A small walking toy carries its two-cell holder on a platform across two upright wooden side plates. Children build it with a screwdriver. Positions are forward from the axis of the platform's screw, on the middle line.

- Side plates: 3 mm thick, up to 3.3; inner faces 18.8 mm apart and fixed, so extra thickness grows outward.
- Each plate's top edge has a hooked tab, 7 mm long, from 28 to 35 mm. Its nose reaches 2.5 mm further back, 3.3 mm above the edge; its top is at 5.5 mm.
- Further forward, each top edge rises in a rounded hump, 1.5 mm high, from 41.9 to 48.1 mm.
- A post flush with the plates' top edges takes a 2.2 mm tapping screw at 0.
- The holder is stuck on by a tape 18 mm wide and 34 mm long, centred at 22 mm.
- Loads: 15 N down on the holder; 15 N up at 49 mm, or at 5 mm behind the axis, when a cell is pulled.
- 30,000 a year, for dry indoor use.

The pull at 49 mm decides the shape: one screw at the tail would let the front be prised up. So the deck has two slots that drop over the hooked tabs, and it then slides 2.5 mm forward until 2.3 mm of each nose lies over the wood. The hooks take 15 x 49 / 26.6 = 28 N, and the deck's tail presses down on the plates. The screw stops it sliding back and holds against a pull at the tail.

It is flat, so I laser-cut it from 3 mm plywood, which fits under the noses. The slots are 9.9 mm long, for the tab, the slide and some play. They are 3.5 mm wide and 22.1 mm apart, so they also accept a 3.3 mm side plate that grows outward. A width of 30 mm leaves 2.2 mm of wood outside each slot. The front edge, at 41.5 mm, supports the whole tape, which ends at 39 mm, and stops 0.4 mm short of the plates' humps. A round ear gives the 2.4 mm screw hole wood behind it.

The part in CadQuery (millimetres):

```python
"""Deck. Its origin lies on the screw's axis, at the underside.

POST_AT, DECK_FRONT, CATCH_REAR and CATCH_FRONT are measured forward from the motor's output shaft, 65 mm ahead of the screw.
"""

import cadquery as cq

PLAY = 0.2  # in slots
PLY, PLY_MOST = 3, 3.3  # the sheet, and the thickest that is supplied
SLOT_W = PLY_MOST + PLAY
SMALL_CLEAR = 2.4
BOX_HALF_W = 9.4
PLATE_IN = BOX_HALF_W
SLOT_PITCH = 2 * PLATE_IN + PLY_MOST  # the gear case fixes the plates' inner faces, so a thick sheet grows outward
POST_AT = -65
DECK_W, DECK_FRONT, DECK_EAR_R, CORNER = 30, -23.5, 4.5, 2
CATCH_REAR = -37
CATCH_FRONT = -30
CATCH_REACH = 2.5

length = DECK_FRONT - POST_AT
ear = cq.Workplane("XY").circle(DECK_EAR_R).extrude(PLY)
deck = (
    cq.Workplane("XY")
    .center(0, length / 2)
    .rect(DECK_W, length)
    .extrude(PLY)
    .edges("|Z")
    .fillet(CORNER)
    .union(ear)
    .faces(">Z")
    .workplane(origin=(0, 0, 0))
    .hole(SMALL_CLEAR)
    .center(0, (CATCH_REAR + CATCH_FRONT + CATCH_REACH) / 2 - POST_AT)
    .rarray(SLOT_PITCH, 1, 2, 1)
    .rect(SLOT_W, CATCH_FRONT - CATCH_REAR + CATCH_REACH + 2 * PLAY)
    .cutThruAll()
)

result = deck
```
